- Closes the connector box on a robot's fixed base, and carries a circuit board and a battery on its inner side.
- Datum: centre of the box's opening, on its machined face; x across, z up.
- Face: about 220 × 115 mm. Opening: 196 × 89 mm.
- The box has M4 threads at x = ±80, z = ±51 mm.
- Board: 100 × 64 mm, centred at x = -38, on four press-in M3 standoffs at ±45 and ±27 mm from its centre. They need 4.2 mm holes.
- Battery: 60 g, centred at x = 55, with M3 screws 26 mm either side.
- A 5 mm lead, about 110 mm long, joins the board to the encoders' connector in the box.
- The base does not move. Cutting dust outside.
- Technicians take it off to change the battery.
- 60 a year.

A flat plate is strong enough, because the box is machined flat and the load is a board and a 60 g battery. But bare on the box, with screws up to 160 mm apart, it would let fine cutting dust, which conducts, creep in to the board. So a gasket of self-adhesive closed-cell EPDM foam, 2 mm thick, is stuck to its inner side, with the plate's outline and screw holes and a 196 × 89 mm window. The screws squeeze it to about 1 mm. It then pushes back with at most some 0.1 N/mm², which bows the plate by less than 0.5 mm between them, so the foam stays squeezed there too; the M4 × 12 screws still reach at least 7 mm into the box. The plate's thickness comes from the threads: 3 mm of S235 gives an M3 screw six turns, so the battery needs no nuts, and it also takes the press-in standoffs.

The plate is 216 × 115 mm with 6 mm corners. It covers the face's full height and stays just inside its width. Four 4.5 mm holes match the box's threads, on the rim above and below the opening.

Board and battery sit side by side within the 196 mm opening, so they come out with the cover. The board's lead is too short for work in the hand, as it lets the cover straight out by only some 40 mm: it must be 300 mm long, with the slack folded into the box. The model still lacks this longer lead. The outline is laser-cut; the standoff holes are drilled to size and the battery's holes tapped.

The part in CadQuery (millimetres):

```python
"""Base cover. The brief's datum lies at (0, 345, -97.5) here, and +y points out of the box."""

import cadquery as cq


def corners(u, v):
    return [(-u, -v), (u, -v), (u, v), (-u, v)]


BASE_T = 40
BOX_HALF = 110
BOX_BACK = 345
BOX_DEPTH = 155
COVER_T = 3
BASE_COVER_AT = cq.Plane((0, BOX_BACK, -(BASE_T + BOX_DEPTH) / 2), (1, 0, 0), (0, 1, 0))
BASE_COVER_SCREWS = corners(80, 51)
SCREW_CLEARANCE = 4.5
STANDOFF_HOLE = 4.2
BOARD_SCREWS = [(-38 + u, v) for u, v in corners(45, 27)]
BATTERY_SCREWS = [(55 + u, v) for u, v in [(-26, 0), (26, 0)]]
BATTERY_SCREW_D = 3

# The foam gasket on the inner side is not drawn; squeezed, it holds the plate about 1 further out than here
cover = (
    cq.Workplane(BASE_COVER_AT)
    .rect(2 * BOX_HALF - 4, BOX_DEPTH - BASE_T)
    .extrude(COVER_T)
    .edges("|Y")
    .fillet(6)
)
cover = cover.pushPoints(BASE_COVER_SCREWS).circle(SCREW_CLEARANCE / 2).cutThruAll()
cover = cover.pushPoints(BOARD_SCREWS).circle(STANDOFF_HOLE / 2).cutThruAll()
cover = cover.pushPoints(BATTERY_SCREWS).circle(BATTERY_SCREW_D / 2).cutThruAll()

result = cover
```
